A stabilised camera hangs under a drone's nose on four rubber balls that keep out rotor vibration. This part is the fixed side, from which the balls hang.

Datum: the underside of the mounting plate, on the camera's pan axis, z up.
- The plate has 3.4 mm holes at ±8.5 mm both ways and a 12 mm hole in the middle. Two 2.4 mm cables pass down there. The plate is 3 mm thick, and four 2.9 x 13 mm tapping screws come down through it into this part.
- Ball centres are at z -34: two at 82 mm radius left and right, two at 52 mm front and rear. Each ball's axis leans 35° outward at the top.
- A ball's upper neck is 8 mm across and takes a 2.5 mm thick seat, beginning 7.5 mm from the ball's centre. A bolt through each ball carries a 12 mm washer above the seat.

The hanging load is 0.9 kg; allow 2 g. It sees rain and sun. We make 40 a year.

Four tilted seats at two radii have to join one hub. That suits printing, and ASA stands the weather. It prints upside down, on the hub's flat top, with supports.

At 2 g each ball carries about 4.5 N. The longest arm reaches 70 mm beyond the hub, so its root sees 0.3 N m. The arms are 10 mm wide and taper from about 7 mm deep at the hub to under 3 mm near the seat, which keeps the stress at or below about 5 MPa along them.

Each seat is an 18 mm disc, 2.5 mm thick to fit the ball's neck, with an 8 mm hole. The 12 mm washer cannot pass that hole, so the camera stays on if a ball pulls out. The hub is 34 mm across and 23 mm high, enough for four pilot holes 12 mm deep. A 12 mm bore carries the cables.

The model, in build123d:

```python
"""Upper spider. z 0 lies on the pan axis, 152 mm below the mounting plate's underside."""

from math import cos, radians, sin
from build123d import *

DAMPER_Z, DAMPER_LEAN, DAMPER_GAP, DAMPER_D, SEAT_T = 118, 35, 15, 18, 2.5
DAMPERS = [(0, 82), (90, 52), (180, 82), (270, 52)]
MOUNT_Z = 152
MOUNT_BOLT = 8.5
Z = Vector(0, 0, 1)
CUT = Mode.SUBTRACT
SIDES = (-1, 1)


def sind(angle):
    return sin(radians(angle))


def cosd(angle):
    return cos(radians(angle))


def corners(a, b):
    return [(sa * a, sb * b) for sa in SIDES for sb in SIDES]


def at(point, way=Z):
    return Plane(origin=point, z_dir=way).location


def rod(point, way, d, length, mode=Mode.ADD):
    with Locations(at(point, way)):
        Cylinder(d / 2, length, align=(Align.CENTER, Align.CENTER, Align.MIN), mode=mode)


def drill(point, way, d, depth):
    rod(point, way, d, depth, CUT)


def outline(points, plane=Plane.XY):
    """A closed sketch through points; a third number rounds that corner."""
    with BuildSketch(plane) as sketch:
        Polygon(*[p[:2] for p in points], align=None)
        for u, v, r in (p for p in points if len(p) > 2 and p[2]):
            fillet(sketch.vertices().sort_by_distance((u, v, 0))[0], r)
    return sketch.sketch


def prism(points, start, end, plane=Plane.XY, mode=Mode.ADD):
    extrude(outline(points, plane.offset(start)), end - start, dir=plane.z_dir, mode=mode)


def damper_place(angle, radius):
    return Rot(0, 0, angle) * Pos(radius, 0, DAMPER_Z) * Rot(0, DAMPER_LEAN, 0)


def spider_arms(side, hub_z, root):
    """Four arms from the hub to the seats under (-1) or over (1) the dampers."""
    way, flat = Vector(sind(DAMPER_LEAN), cosd(DAMPER_LEAN)), Vector(-cosd(DAMPER_LEAN), sind(DAMPER_LEAN))
    for angle, radius in DAMPERS:
        low = Vector(radius, DAMPER_Z) + way * (side * (DAMPER_GAP + SEAT_T) / 2 - SEAT_T / 2)
        high = low + way * SEAT_T
        points = [(12, hub_z), *[(p.X, p.Y) for p in (low + flat * 11.5, low, high, high + flat * 12.5)], (12, hub_z + root)]
        turn = Vector(cosd(angle), sind(angle), 0)
        prism(points, -5, 5, Plane((0, 0, 0), x_dir=turn, z_dir=turn.cross(Z)))
        with Locations(damper_place(angle, radius) * Pos(0, 0, side * (DAMPER_GAP + SEAT_T) / 2)):
            Cylinder(DAMPER_D / 2, SEAT_T)
            Cylinder(4, SEAT_T, mode=CUT)


with BuildPart() as part:
    rod((0, 0, 129), Z, 34, MOUNT_Z - 129)
    spider_arms(1, 129, 7)
    drill((0, 0, 125), Z, 12, 30)
    for x, y in corners(MOUNT_BOLT, MOUNT_BOLT):
        drill((x, y, MOUNT_Z), -Z, 2.3, 12)

result = part.part
```
